- Job: the rear hinge of a hand stapler. Cover, lower arm and magazine all swing on it.
- Walls crossed, measured from the mid-plane to each side: magazine 6.5 to 7.5 mm, arm 8.5 to 10 mm, cover 10.8 to 12 mm. A 0.8 mm washer lies between magazine and arm.
- Bores: 4.2 mm in magazine and arm, 4.3 mm in the washers. The cover's two holes may be any size up to 4.2 mm.
- Between the magazine's walls, a sprung catch bears on the pin from below and in front, at 2 mm from its axis.
- Load: up to 620 N between arm and cover, shared by both sides.
- The joint must swing freely for life and never come apart. Palms touch its ends.
- Indoor use; 100,000 a year.

The bores and the catch settle a plain 4 mm shank. Each side carries 310 N from the middle of the arm's wall to the middle of the cover's, 2.15 mm apart. That is 667 N·mm on a section modulus of 6.3 mm³, or about 106 MPa, which soft C10C wire can take.

I cold head the pin and plate it with nickel. The head is 7 mm across and only 1.3 mm high, with a domed top for the palm.

The far end must be closed without pinching the layers together. The shank therefore stops at 22.8 mm, level with the inner face of the cover's far wall. Only a 3 mm tenon goes on through that wall, in a 3.2 mm hole that stops the shank, and is riveted over outside. The riveting force goes into the shoulder and the cover, so arm and magazine stay free.

CAD program (OpenSCAD, mm):

```openscad
// Hinge pin, as riveted.
//
// Z = 0 is the cover's outer face under the head, 12 mm from the mid-plane; the shank runs along -Z.

$fn = 96;

HINGE_D = 4;
HINGE_TENON = 3;
HINGE_HEAD = [7, 0.9, 1.3];  // diameter, rim, height
COVER_T = 1.2;
COVER_W = 24;

head = HINGE_HEAD;
shank = HINGE_D;
length = COVER_W - COVER_T;
tenon = HINGE_TENON;
wall = COVER_T;

eps = 0.01;

// Half profiles, with the pin's axis along Y.

module dome(diameter, rim, height, steps = 24) {
    rise = height - rim;
    radius = (pow(diameter / 2, 2) + pow(rise, 2)) / (2 * rise);
    half_angle = asin(diameter / 2 / radius);
    polygon(concat(
        [[0, 0], [diameter / 2, 0]],
        [for (i = [steps:-1:0])
            let (a = half_angle * i / steps)
            [radius * sin(a), height - radius + radius * cos(a)]]
    ));
}

// The low head that is formed on a shank after fitting.
module closing_head(shank, steps = 24) {
    r = 0.8 * shank;
    height = 0.3 * shank;
    fillet = 0.25 * shank;
    polygon(concat(
        [[0, -height], [0, 0], [r, 0]],
        [for (i = [0:steps])
            let (a = -90 * i / steps)
            [r - fillet + fillet * cos(a), -height + fillet + fillet * sin(a)]]
    ));
}

rotate_extrude() {
    dome(head[0], head[1], head[2]);
    translate([0, -length])
        square([shank / 2, length + eps]);
    translate([0, -length - wall - eps])
        square([tenon / 2, length + wall + eps]);
    translate([0, -length - wall])
        closing_head(tenon);
}
```
